- Holds specimens of up to 0.2 kg under the gold target of a sputter coater, and sets their height by hand.
- Datum: top face of the fixed socket; heights in mm on its axis.
- Socket: 50 across, internal thread M40 × 1, usable from the top down to -26. Below it a groove 40.4 across runs to the floor at -28.
- Three screw heads stand 4 high on that floor and reach 16.5 from the axis. The floor has a vent hole.
- Target face at +62.9. The specimen face must be settable from 35 to 45 below it, and be at least 40 across.
- It is the earthed electrode, in argon plasma at 0.02 to 0.2 mbar; never baked.
- It is unscrewed for cleaning. 200 a year.

A table on a screwed stem sets the height at 1 mm a turn and holds it without a lock. The thread also earths the table. I turn the piece from C360 brass, which cuts cleanly; as the chamber is never baked, its zinc does no harm.

The table is 50 mm across, like the socket, and 12 mm thick, enough to grip at the rim. Screwed right down, it rests on the socket with its face 50.9 mm from the target. At 35 mm, 11.6 mm of the stem is still in the socket.

The stem is 27.5 mm long, so it ends 0.5 mm above the floor when the table is down. Its 34 mm bore passes over the screw heads with 0.5 mm to spare, and is open below so that no air stays trapped. A 2 mm undercut lets the thread run out and the shoulder seat flat.

CAD program (CadQuery, mm):

```python
"""Stage. z = 0 is the table's underside, which meets the socket's top face only when screwed right down."""

import cadquery as cq

STAGE_D = 50
STAGE_T = 12
STAGE_THREAD = 40
STEM_L = 27.5
STEM_BORE = 34
EDGE = 0.5
RELIEF = 2
THREAD_LEAD = 0.7

disc = (
    cq.Workplane("XY")
    .circle(STAGE_D / 2)
    .extrude(STAGE_T)
    .edges("%CIRCLE")
    .chamfer(EDGE)
)

relief = cq.Workplane("XY").circle((STAGE_THREAD - 1.6) / 2).extrude(-RELIEF)

stem = (
    cq.Workplane("XY", origin=(0, 0, -STEM_L))
    .circle(STAGE_THREAD / 2)
    .extrude(STEM_L - RELIEF)
    .faces("<Z")
    .edges()
    .chamfer(THREAD_LEAD)
    .faces("<Z")
    .workplane()
    .hole(STEM_BORE)
)

result = disc.union(relief).union(stem)
```
